- Job: a hidden link across the joint in a stand's column, so that the column can be packed in two pieces.
- Datum: the joint plane, where two stainless 50 x 1.5 mm tubes (bore 47 mm) butt.
- The lower tube holds this part for good and has 60 mm of room for it. The upper tube slides over it and is held by M6 screws from the front, 20 and 60 mm above the datum.
- A cross tube, 20 mm outside, enters from the side 60 mm above the datum, on this part's axis. It must be held square against racking. The upper screw threads into it.
- Bending at the joint: 44 N m forward.
- The front of the thin upper tube must not be dented by the screws.
- 20,000 a year; indoors.

Stock 304 tube, 46 x 3 mm, slides into both 47 mm bores with 1 mm to spare for the tubes' tolerance and weld beads. It welds readily to a stainless post. Set against the front walls, it backs them up where the screws pull. At 44 N m the plain section sees only 11 MPa. The 3 mm wall is there for the thread: the lower M6 screw is tapped straight into it.

The sleeve is 140 mm long, 60 below the joint and 80 above, so it ends 20 mm past the cross tube's axis. A 20.3 mm hole goes through both side walls. The cross tube then bears at two places about 40 mm apart, which holds it square. The upper screw only passes through, in a 6.6 mm hole in the front wall.

It is sawn to length and drilled in a jig.

The part in OpenSCAD (millimetres):

```openscad
/*
Sleeve, upright, its front toward -Y; z = 0 is its lower end, 60 below the joint plane.

SLEEVE_Z, LOW_SCREW_Z and CROSS_Z are heights above the floor; the joint plane is at 890.
*/

$fn = 96;

M6_CLEAR = 6.6;
LOW_SCREW_Z = 910;
CROSS_Z = 950;
// stock tube, 1 under the upright's bore
SLEEVE_Z = 830;
SLEEVE_L = 140;
SLEEVE_D = 46;
SLEEVE_WALL = 3;
CROSS_D = 20;
SOCKET_D = CROSS_D + 0.3;

eps = 0.01;

module sleeve() {
    difference() {
        cylinder(h = SLEEVE_L, d = SLEEVE_D);

        translate([0, 0, -eps])
            cylinder(h = SLEEVE_L + 2 * eps, d = SLEEVE_D - 2 * SLEEVE_WALL);

        translate([0, 0, CROSS_Z - SLEEVE_Z])
            rotate([0, 90, 0])
                cylinder(h = 2 * SLEEVE_D, d = SOCKET_D, center = true);

        for (screw = [[CROSS_Z, M6_CLEAR], [LOW_SCREW_Z, 6]])
            translate([0, 0, screw[0] - SLEEVE_Z])
                rotate([90, 0, 0])
                    cylinder(h = SLEEVE_D, d = screw[1]);
    }
}

sleeve();
```
